A servo motor that tilts a robot's wrist hangs inside a cast fork, and this part holds it there and parts it from a grease-filled gear room outside. The motor has a 100 mm square flange, 134 mm over its corners, a 95 mm spigot 3 mm high, four M8 screws on a 115 mm circle, a shaft that is 24 mm thick as far as the gears and 19 mm from there on, and a 24 x 40 x 7 mm shaft seal; it weighs 6 kg and is rated at 6.4 N m. Measured outward from the motor's face, the fork offers a seat at 5 mm, 174 mm across, with a 140 mm bore and six M6 threads on a 156 mm circle, and gears turn from 36 mm on. Motor and part must go in together from outside, 200 times a year.

The motor's corners measure 134 mm, so it passes through the fork's 140 mm bore, and this plate then closes the bore behind it. Pinion and gears only mesh well if the motor is true to the fork. The outer spigot, 139.96 mm, and the 95 mm motor seat are therefore turned in one chucking.

6061-T6 is light, turns quickly and takes the M8 threads. The plate is 17 mm thick in all: a 5 mm spigot and a 12 mm flange, 172 mm across. That gives the M8 screws up to 17 mm of thread and leaves 19 mm to the gears, enough for the M6 heads.

The seal sits in a 40 mm bore behind the motor's seat, and a 30 mm hole lets the shaft through. The motor screws come from the motor's side, so nothing of them stands out toward the gears. Their holes are tapped right through into the grease, so the screws are set with thread locker, which seals the threads.

The model, in FreeCAD:

```python
"""Tilt motor plate."""

import math
import FreeCAD as App
import Part
from FreeCAD import Vector

FIT = 0.04  # clearance, taken off the spigot: h7 in H7
LEAD = 0.8  # lead-in chamfer
M6_CLEAR = 6.6


def polar(r, angle):
    return r * math.cos(math.radians(angle)), r * math.sin(math.radians(angle))


def around(ring):
    count, size, circle, start = ring
    return [polar(circle / 2, start + 360 * k / count) for k in range(count)]


def pilot_radius(d):
    return (d - FIT) / 2


# a circle of screws: count, size, circle, start
WRIST_MOTOR_SPIGOT, WRIST_MOTOR_SCREWS = 95, (4, 8, 115, 45)
TILT_REDUCER_LOW = 44
TILT_SEAL_OD = 40
FORK_Y = 135
TILT_Y, TILT_MOTOR_Y = -81, -120
FORK_FLOOR = FORK_Y + TILT_Y - TILT_REDUCER_LOW
PLATE_D, PLATE_SPIGOT, PLATE_T, PLATE_SCREWS = 172, 140, 12, (6, 6, 156, 0)
PLATE_STEP = FORK_Y - FORK_FLOOR + TILT_MOTOR_Y
# a stepped bore: (diameter, depth) from the mouth inward
PLATE_BORE = [(WRIST_MOTOR_SPIGOT, 4), (TILT_SEAL_OD, 13), (30, PLATE_STEP + PLATE_T)]


def spin(points):
    """Revolves (radius, height) corners about the Z axis."""
    corners = [Vector(r, 0, z) for r, z in points]
    face = Part.Face(Part.makePolygon(corners + corners[:1]))
    return face.revolve(Vector(0, 0, 0), Vector(0, 0, 1), 360)


def seat_section(steps):
    points, top = [], 0
    for d, depth in steps:
        points += [(d / 2 + LEAD, top), (d / 2, top + LEAD), (d / 2, depth)]
        top = depth
    return points


def drill(ring, d, height):
    return [Part.makeCylinder(d / 2, height + 2, Vector(x, y, -1)) for x, y in around(ring)]


spigot, top = pilot_radius(PLATE_SPIGOT), PLATE_STEP + PLATE_T
outside = [(spigot - LEAD, 0), (spigot, LEAD), (spigot, PLATE_STEP), (PLATE_D / 2, PLATE_STEP), (PLATE_D / 2, top - LEAD), (PLATE_D / 2 - LEAD, top)]
plate = spin(outside + seat_section(PLATE_BORE)[::-1])
plate = plate.cut(drill(PLATE_SCREWS, M6_CLEAR, top) + drill(WRIST_MOTOR_SCREWS, WRIST_MOTOR_SCREWS[1], top))

result = plate
Part.show(result)
```
